Three small flexure linkages leave a robot's frame through its outer end. Please design the cross plate there, which ties the side plates and gives the linkages their stops. Heights are from the actuator's axis, and everything repeats below it.

- Side plates: 2.68 mm apart inside, 0.16 mm thick, with openings 1.2 mm high at 0 and ±2.65 mm.
- Frame's top member: underside at 3.6 mm.
- Shelf: butts on the outer face from 1.35 to 1.51 mm.
- Fixed leaf of a guide linkage: lies on the shelf up to 1.72 mm, and must stop on this part.
- Moving part of that guide: 1.8 mm wide, passes through between 2.15 and 2.7 mm.
- Main linkage: passes through the middle, within 0.9 mm of the axis in height and 0.6 mm to either side. Its fixed packer, 0.15 mm thick, lies on one side plate's inside and must also stop here.

Each guide pulls with about 0.1 N at 400 Hz. Yearly need: 80.

What must pass and what must stop set the openings. The plate is laser-cut from 0.16 mm carbon laminate, 2.68 × 7.1 mm, with three 1 mm tabs on each side for the side plates' openings.

A middle window, 2.36 mm wide and 2.44 mm high, clears the main linkage by 0.32 mm above and below. Beside it remain rails 0.16 mm wide, just enough to stop the 0.15 mm packer. Since both rails are alike, the plate fits either way round.

Above and below, a crossbar runs from 1.22 to 1.72 mm. It backs the shelf's edge and the full thickness of the guide's leaf, and its edge ends level with the leaf, so nothing stands in the moving part's way. The next window reaches from 1.72 to 3.10 mm, 0.4 mm or more clear of the guide's motion. The last 0.45 mm closes the plate under the frame's top member.

The part in FreeCAD (millimetres):

```python
"""Front plate."""

import FreeCAD as App
import Part
from FreeCAD import Vector

SHEET = 0.16
SKIN = 0.08  # 70 um of carbon with its sheet adhesive
GUIDE_FILM = 0.05
PLAY = 0.1  # in the plate's height: half at each end, towards the frame's top and bottom members
FRAME_WIDTH = 3
TAB = 1
BEAM_Z = 3.6
RAIL, CROSSBAR = 0.16, 0.5
RUNG_Z = 1.35
FRONT_TABS_Z = (-2.65, 0, 2.65)
INSIDE = FRAME_WIDTH - 2 * SHEET
GUIDE_LAMINATE = GUIDE_FILM + 2 * SKIN
BOTH = (1, -1)


def panel(width, height, z=0):
    """A sheet-thick rectangle centred at height z of the plate, which lies along y."""
    return Part.makeBox(width, height, SHEET, Vector(-width / 2, z - height / 2, 0))


sill, lintel = RUNG_Z + SHEET + GUIDE_LAMINATE, BEAM_Z - CROSSBAR
plate = panel(INSIDE, 2 * BEAM_Z - PLAY)
plate = plate.multiFuse([panel(FRAME_WIDTH, TAB, z) for z in FRONT_TABS_Z])
plate = plate.cut(panel(INSIDE - 2 * RAIL, 2 * (sill - CROSSBAR)))
for s in BOTH:
    plate = plate.cut(panel(INSIDE - 2 * RAIL, lintel - sill, s * (sill + lintel) / 2))

result = plate.removeSplitter()
Part.show(result)
```
